The tip is what touches the work in a welding clamp. It stands at the end of a channel-shaped arm and reaches down past flanges. The origin is the middle of the contact plane, with x toward the handle and y toward the arm.

- Arm: a channel 7.2 mm wide inside, open downward, its edges about 44 mm above the origin and the inside of its back about 64 mm. Two 6 mm rivets at (18.0, 53.0) and (34.0, 53.4) fix the tip.
- The contact face must lie flat on a ledge 15 mm wide and face its twin squarely on thin sheet, with 0.3 mm between them when locked empty.
- Force: 500 N along y; on thick work it leans up to about 15 degrees away from the handle.
- Flanges up to 35 mm high stand beside it.
- Spatter, sharp sheet edges and drops must not dent it.
- 40,000 a year, two to a clamp.

Stresses are low here: with the force leaning, the first rivet's section sees 483 N x 18 mm + 130 N x 53 mm = 16 Nm, or about 40 MPa. Dents, wear and the L shape decide, so I use 42CrMo4, drop forged flat and hardened to about 44 HRC.

The leg widens upward from 10 mm and turns into a tang 7 mm thick, which enters the arm with 0.2 mm of play. Drop forging alone does not hold that, so leg and tang are forged with 0.3 mm to spare on each side and milled to 7 mm before hardening. Two 6.1 mm holes take the rivets.

At the foot the forging flares to a pad 11.5 mm square, which fits the 15 mm ledge and spreads the force better than the bare leg would. The pad is forged 0.45 mm long and its face is ground flat, 0.15 mm back from the contact plane. Two tips then leave the 0.3 mm gap. Draft of 5 degrees and rounded edges suit the die and leave fewer sharp corners for spatter to hold on to.

The model, in OpenSCAD:

```openscad
// Tip.

$fn = 96;

RIVET_D = 6;
TIGHT_HOLE = RIVET_D + 0.1;
ARM_EDGE = -9;
RIVET_SPAN = 227;
RIVET_PITCH = 16;
ARM_TILT = 1.5;
ARM_HOLES = [[-RIVET_SPAN / 2, 0], [-RIVET_SPAN / 2 + RIVET_PITCH, 0]];
UPPER_ARM = [-149.5, 56];
TANG_T = 7;
DRAFT = 5;
EDGE_R = 1.5;
EDGE_STEPS = 12;
TANG_X = RIVET_SPAN / 2 - RIVET_PITCH - 8.5;
TANG_TOP = 9.5;
TIP_X = -281;
TIP_GAP = 0.3;  // the tips meet at dead centre, and part by the gap beyond it
TIP_LEG = [[-7, 56, 16], [-5, 2.5, 2], [5, 2.5, 2]];
TIP_TANG = [[-122, ARM_EDGE, 3], [-TANG_X, ARM_EDGE, 2.5], [-TANG_X, TANG_TOP, 2.5], [-114, TANG_TOP, 20]];
PAD_W = 11.5;
PAD_H = 6.5;
PAD_R = 2.4;
PAD_STOCK = 0.45;  // the pad's face is ground flat
TIP_FRAME = UPPER_ARM - [TIP_X, 0];
TIP_HOLES = [for (p = ARM_HOLES) in_tip_frame(p)];

// A point of the upper arm, seen from the tip.
function in_tip_frame(p) = TIP_FRAME + [
    p.x * cos(ARM_TILT) - p.y * sin(ARM_TILT),
    p.x * sin(ARM_TILT) + p.y * cos(ARM_TILT)
];

// Corners given in the upper arm's frame.
function placed(corners) = [
    for (c = corners) let (p = in_tip_frame(c)) [p.x, p.y, c.z]
];

function unit(v) = v / norm(v);

// The rounded corner at p, between its neighbours a and b, moved inwards by inset.
function corner_arc(a, p, b, r, inset) =
    let (
        u = unit(p - a),
        v = unit(b - p),
        turn = atan2(cross(u, v), u * v),
        heading = atan2(u.y, u.x),
        side = sign(turn),
        centre = p + side * r * [-u.y - v.y, u.x + v.x] / (1 + u * v),
        steps = ceil($fn * abs(turn) / 360)
    )
    [for (i = [0 : steps])
        let (t = heading + turn * i / steps)
        centre + (side * r - inset) * [sin(t), -cos(t)]];

// An outline from counterclockwise corners [x, y, radius], moved inwards by inset.
function profile(corners, inset = 0) =
    let (n = len(corners))
    [for (i = [0 : n - 1])
        let (
            a = corners[(i + n - 1) % n],
            p = corners[i],
            b = corners[(i + 1) % n]
        )
        each corner_arc([a.x, a.y], [p.x, p.y], [b.x, b.y], p.z, inset)];

// A flat drop forging, drafted from the parting plane, with round edges.
module forging(corners, thick) {
    h = thick / 2;
    edge_inset = h * tan(DRAFT) + EDGE_R * tan(45 - DRAFT / 2);
    // [inset, z] up the round edge
    edge = [for (i = [0 : EDGE_STEPS])
        let (t = DRAFT + (90 - DRAFT) * i / EDGE_STEPS)
        [edge_inset - EDGE_R * cos(t), h - EDGE_R + EDGE_R * sin(t)]];
    levels = concat(
        [for (i = [EDGE_STEPS : -1 : 0]) [edge[i][0], -edge[i][1]]],
        [[0, 0]],
        edge
    );
    n = len(profile(corners));
    top = (len(levels) - 1) * n;

    polyhedron(
        points = [for (l = levels) for (p = profile(corners, l[0])) [p.x, p.y, l[1]]],
        faces = concat(
            [[for (i = [0 : n - 1]) i]],
            [for (k = [0 : len(levels) - 2]) for (i = [0 : n - 1])
                let (
                    j = (i + 1) % n,
                    low = k * n,
                    high = low + n
                )
                each [
                    [low + i, high + i, high + j],
                    [low + i, high + j, low + j]
                ]],
            [[for (i = [n - 1 : -1 : 0]) top + i]]
        ),
        convexity = 4
    );
}

// About the middle of the contact plane.
module tip_forging() {
    pad_y = TIP_GAP / 2 - PAD_STOCK;
    forging(concat(TIP_LEG, placed(TIP_TANG)), TANG_T);
    forging([
        [PAD_W / 2, pad_y, PAD_R],
        [PAD_W / 2, PAD_H, PAD_R],
        [-PAD_W / 2, PAD_H, PAD_R],
        [-PAD_W / 2, pad_y, PAD_R]
    ], PAD_W);
}

module ground() {
    translate([0, TIP_GAP / 2 - 5, 0])
        cube([2 * PAD_W, 10, 2 * PAD_W], center = true);
}

module holes() {
    for (p = TIP_HOLES)
        translate(p)
            cylinder(d = TIGHT_HOLE, h = 2 * TANG_T, center = true);
}

difference() {
    tip_forging();
    ground();
    holes();
}
```
